Design the rear shell of a trainer's console, 20,000 a year. View it from behind: x right, y up, depth measured back from the seam.

- Front shell: 280 mm wide from y = -174 to 100, then 248 mm wide up to y = 148. Screw bosses end at the seam at x = ±108, y = -70 and 56.
- Circuit board: 224 x 70 mm, centred at y = -128, its back 8.3 mm deep; plugs and wires need room.
- Mounting plate on the upright: flat, at depth 53 mm, with screws at x = ±44, y = -75 and 15, and a 24 mm wire hole between them.
- Tablet bracket: at the same depth, screws at x = ±22 and ±66, y = 131.
- Holder for four D cells: 138 x 74 mm, 36 mm high with cells, changed from behind, two screws 60 mm apart.
- Audio socket with M6 thread.

Sweat drips on it.

The plate and the tablet bracket lie 53 mm back, but the board needs much less, so the shell has two levels. A pan 30 mm deep covers the lower part, and a hump 192 mm wide rises from it to 53 mm. The hump gives both mounts one flat face and holds the cells.

The cells sit in a well, 148 x 76 mm and 38 mm deep, open to the rear. Its floor keeps them apart from the electronics; a 16 x 7 mm slot lets the leads and their plug through.

It is moulded in ABS with 2.5 mm walls, drafted so that the well opens to the rear and the rest to the seam, without slides. Ten hollow bosses behind the flat face, 14 mm deep, take 4.2 mm screws for plate, bracket and battery door. Four sunk wells carry the screws into the front shell, with their seats right at the seam. The pan has a 6.2 mm hole for the socket.

In a plain butt joint, sweat that runs down the front shell could creep straight through the 2.5 mm of its wall toward the board. So a lip stands all along the seam, 1.5 mm thick and 2 mm high, 0.3 mm inside the front shell's wall, and sweat would have to climb it. The front shell's edge is 2.5 mm deep inside, which leaves 0.5 mm above the lip. The lip's outer side follows the 4° draft of that wall, and its inner side has 1°, so it too leaves the mould toward the seam.

CAD program (FreeCAD, mm):

```python
"""Console back. Built from its seam toward +z, its lip toward -z, with x to the right as seen from behind."""

from math import copysign, cos, radians, sin, tan

import FreeCAD as App
import Part
from FreeCAD import Vector

SIDES = (-1, 1)
WALL = 2.5
SCREW_HOLE, PILOT, SMALL_PILOT = 4.5, 3.4, 2.3  # for tapping screws 4.2 and 2.9
CRANK = 1268 + 375j
LEAN = 16
WIRE_HOLE = 12
CONSOLE_AT = 959 + 1405j
CONSOLE_SLOPE = 45
CONSOLE_SEAM = -25
CONSOLE_BACK = -78
LIP_T, LIP_H, LIP_GAP = 1.5, 2, 0.3  # the gap is to the front shell's wall, which is as thick as this one
CONSOLE_PLAN = [(140, -174, 40), (140, 100, 24), (124, 112, 8), (124, 148, 30)]
CONSOLE_PAN, CONSOLE_PAN_DEPTH, CONSOLE_HUMP = (138, -172, 108, 38), 30, (96, -106, 145, 20)
CONSOLE_SCREWS = [(x, y) for x in (-108, 108) for y in (-70, 56)]
MOUNT_T = 3
MOUNT_SCREWS = (88, 90)
BATTERY_Y = 79
BATTERY_WELL = (148, 76)
BATTERY_FLOOR = -40
DOOR_SCREW_X = 83.5
BATTERY_SCREW_X, BATTERY_LEADS_X, SOCKET_AT, PLUG_SLOT = 30, 69, (-80, -135), (16, 7)  # the slot passes a JST PH plug
NECK_SCREWS = [(x, 131) for x in (-66, -22, 22, 66)]

CONSOLE_MITRE = CONSOLE_SLOPE - LEAN
CRANK_IN_CONSOLE = (CRANK - CONSOLE_AT) / complex(cos(radians(CONSOLE_SLOPE)), sin(radians(CONSOLE_SLOPE)))
UPRIGHT_TOP = (CONSOLE_BACK - MOUNT_T - CRANK_IN_CONSOLE.imag) / cos(radians(CONSOLE_MITRE))
MOUNT_Y = CRANK_IN_CONSOLE.real + UPRIGHT_TOP * sin(radians(CONSOLE_MITRE))


def outline(corners, inset=0, z=0):
    """The wire of corners that run counter-clockwise, moved in by inset."""
    plan, turns = [complex(x, y) for x, y, _ in corners], []
    for k, (p, (_, _, r)) in enumerate(zip(plan, corners)):
        before, after = p - plan[k - 1], plan[(k + 1) % len(plan)] - p
        before, after = before / abs(before), after / abs(after)
        turn = after / before
        bend = turn.imag / (1 + turn.real)  # tangent of half the turn
        corner = p + inset * before * (1j - bend)
        radius = r - inset * copysign(1, bend)
        reach = radius * abs(bend)
        inward = (after - before) / abs(after - before)
        middle = corner + inward * radius * (abs(1 + 1j * bend) - 1)
        points = corner - before * reach, middle, corner + after * reach
        turns.append([Vector(q.real, q.imag, z) for q in points])
    edges, last = [], turns[-1][2]
    for start, middle, end in turns:
        edges.append(Part.LineSegment(last, start).toShape())
        edges.append(Part.Arc(start, middle, end).toShape())
        last = end
    return Part.Wire(edges)


def panel(half, y0, y1, r):
    return [(-half, y0, r), (half, y0, r), (half, y1, r), (-half, y1, r)]


def block(corners, low, high, wall=0, draft=2, edge=0):
    """A drafted block with a rounded top edge. With wall: the room inside it, open below."""
    levels = low - bool(wall), high - wall
    wires = [outline(corners, wall + (z - low) * tan(radians(draft)), z) for z in levels]
    body = Part.makeLoft(wires, True, True)
    if edge > wall:
        top = max(body.Faces, key=lambda face: face.CenterOfMass.z)
        body = body.makeFillet(edge - wall, top.Edges)
    return body


def rods(points, d, start, end, draft=0):
    """Cylinders along z, d across at start, widening toward end by draft."""
    height = abs(end - start)
    way = Vector(0, 0, end - start)
    feet = [Vector(x, y, start) for x, y in points]
    if draft:
        end_radius = d / 2 + height * tan(radians(draft))
        return [Part.makeCone(d / 2, end_radius, height, foot, way) for foot in feet]
    return [Part.makeCylinder(d / 2, height, foot, way) for foot in feet]


CONSOLE_OUTLINE = CONSOLE_PLAN + [(-x, y, r) for x, y, r in CONSOLE_PLAN[::-1]]

depth, floor = CONSOLE_SEAM - CONSOLE_BACK, CONSOLE_SEAM - BATTERY_FLOOR
room = panel(BATTERY_WELL[0] / 2, BATTERY_Y - BATTERY_WELL[1] / 2, BATTERY_Y + BATTERY_WELL[1] / 2, 3)


def bay(wall, top):
    """The battery well, widening toward its mouth."""
    wires = [outline(room, -wall - (z - floor) * tan(radians(1)), z) for z in (floor - wall, top)]
    return Part.makeLoft(wires, True, True)


def lip_side(inset, draft):
    """All within one side of the seam's lip, from its tip to its root in the wall."""
    wires = [outline(CONSOLE_OUTLINE, inset - z * tan(radians(draft)), z) for z in (-LIP_H, 1)]
    return Part.makeLoft(wires, True, True)


back = (
    block(CONSOLE_OUTLINE, 0, WALL, draft=4)
    .fuse(block(panel(*CONSOLE_PAN), 0, CONSOLE_PAN_DEPTH, draft=6, edge=8))
    .fuse(block(panel(*CONSOLE_HUMP), 0, depth, edge=4))
    .cut(block(panel(*CONSOLE_PAN), 0, CONSOLE_PAN_DEPTH, WALL, draft=6, edge=8))
    .cut(block(panel(*CONSOLE_HUMP), 0, depth, WALL, edge=4))
    .fuse(bay(WALL, depth - 1))
    .cut(bay(0, depth + 1))
    .fuse(lip_side(WALL + LIP_GAP, 4).cut(lip_side(WALL + LIP_GAP + LIP_T, -1)))  # it keeps sweat out
)

# sunk seats for the screw heads
back = (
    back.fuse(rods(CONSOLE_SCREWS, 10 + 2 * WALL, 0, CONSOLE_PAN_DEPTH - WALL / 2, draft=1))
    .cut(rods(CONSOLE_SCREWS, 10, WALL, CONSOLE_PAN_DEPTH + 3, draft=1))
    .cut(rods(CONSOLE_SCREWS, SCREW_HOLE, 0, WALL))
)

mount = [(a * MOUNT_SCREWS[0] / 2, MOUNT_Y + b * MOUNT_SCREWS[1] / 2) for a in SIDES for b in SIDES]
pilots = [*mount, *NECK_SCREWS, *[(s * DOOR_SCREW_X, BATTERY_Y) for s in SIDES]]
back = (
    back.fuse(rods(pilots, PILOT + 4.4, depth - 16, depth - 1, draft=0.6))
    .cut(rods(pilots, PILOT + 0.1, depth, depth - 14, draft=-0.55))
    .cut(rods([(0, MOUNT_Y)], 2 * WIRE_HOLE, -1, depth + 1))
)

battery_screws = [(s * BATTERY_SCREW_X, BATTERY_Y) for s in SIDES]
back = (
    back.fuse(rods(battery_screws, SMALL_PILOT + 4.4, floor - 10, floor - 1, draft=0.6))
    .cut(rods(battery_screws, SMALL_PILOT + 0.1, floor, floor - 8.5, draft=-0.55))
)

slot_plan = panel(PLUG_SLOT[1] / 2, -PLUG_SLOT[0] / 2, PLUG_SLOT[0] / 2, 1)
plug_slot = (
    Part.Face(outline(slot_plan))
    .extrude(Vector(0, 0, WALL))
    .translated(Vector(BATTERY_LEADS_X, BATTERY_Y, floor - WALL))
)
back = back.cut(plug_slot).cut(rods([SOCKET_AT], 6.2, -1, depth + 1))

result = back.removeSplitter()
Part.show(result)
```
